Two of these carry the jaws of a subsea gripper, so we need 60 a year. The pin spans two cheeks of one solid body. From the mid-plane, the cheeks' inner faces are at 22.5 mm and their outer faces at 27.5 mm on both sides. The near cheek is bored 14 mm, the far one 12 mm.

Between them a jaw swings on two bronze bushes with a bore of 14.02 mm, which bear from 4.5 to 22.3 mm each side. The load is up to 30 kN across the pin. A disc on each outer face takes an M6 × 16 countersunk screw into the pin's end. The pin must stay still while the jaw turns, and the screws must not squeeze the cheeks together. It goes in from the near side, and works in sea water.

To hold still without a key, the pin is clamped to one cheek only. Its 13.96 mm journal ends in a shoulder at the far cheek, with a 12 mm stub beyond. The stub stops 0.4 mm short of the outer face, so the far screw draws the shoulder tight. The near end stands 0.3 mm proud, so its disc seats on the pin and never pulls that cheek in.

Each cheek carries 15 kN, about 11.6 mm outside the middle of its bush. That is 174 N m, or about 650 MPa in the journal. Martensitic stainless, EN 1.4418, is bought tempered to 700 MPa.

The pin is turned against the tailstock, tapped M6 at both ends and ground. A narrow relief behind the shoulder lets it seat square. The threads are 14 mm deep and take the screws' 12 mm.

CAD program (CadQuery, mm):

```python
"""Pivot pin. Origin midway between the cheeks; the stub points to -Z."""

from math import radians, tan
import cadquery as cq

EDGE, BREAK = 0.5, 0.3  # chamfers
TAP_MOUTH = 0.2  # chamfer of tapped holes
RUN = 0.04  # play of pins in their bores
SLOT_W = 45
POCKET_Y = 27.5
PIN_D, PIN_TAP_DEPTH, PIN_DRILL_DEPTH = 14, 14, 17
PIN_STUB_D, PIN_STUB_L, PIN_PROUD, PIN_RELIEF_W, PIN_RELIEF_DEPTH = 12, 4.6, 0.3, 1, 0.2
PIN_END, PIN_SHOULDER = POCKET_Y + PIN_PROUD, -SLOT_W / 2
SCREW_D = 6


def tapped_hole(d, drill_d, tap_depth, drill_depth):
    """A blind thread below Z = 0, with its chamfer and the 140 degree point of its drill."""
    r, core = d / 2, drill_d / 2
    return (
        cq.Workplane("XZ")
        .polyline([(0, 0), (0, -drill_depth - core * tan(radians(20))), (core, -drill_depth), (core, -tap_depth), (r, -tap_depth),
                   (r, -TAP_MOUTH), (r + TAP_MOUTH, 0)])
        .close()
        .revolve(360, (0, 0), (0, 1))
    )


r, stub, tip = (PIN_D - RUN) / 2, (PIN_STUB_D - RUN) / 2, PIN_SHOULDER - PIN_STUB_L
relief = stub - PIN_RELIEF_DEPTH
pin = (
    cq.Workplane("XZ")
    .polyline([(0, tip), (stub - EDGE, tip), (stub, tip + EDGE), (stub, PIN_SHOULDER - PIN_RELIEF_W),
               (relief, PIN_SHOULDER - PIN_RELIEF_W), (relief, PIN_SHOULDER), (r - BREAK, PIN_SHOULDER), (r, PIN_SHOULDER + BREAK),
               (r, PIN_END - BREAK), (r - BREAK, PIN_END), (0, PIN_END)])
    .close()
    .revolve(360, (0, 0), (0, 1))
)
hole = tapped_hole(SCREW_D, SCREW_D - 1, PIN_TAP_DEPTH, PIN_DRILL_DEPTH)
pin = pin.cut(hole.translate((0, 0, PIN_END)))
pin = pin.cut(hole.rotate((0, 0, 0), (1, 0, 0), 180).translate((0, 0, tip)))

result = pin
```
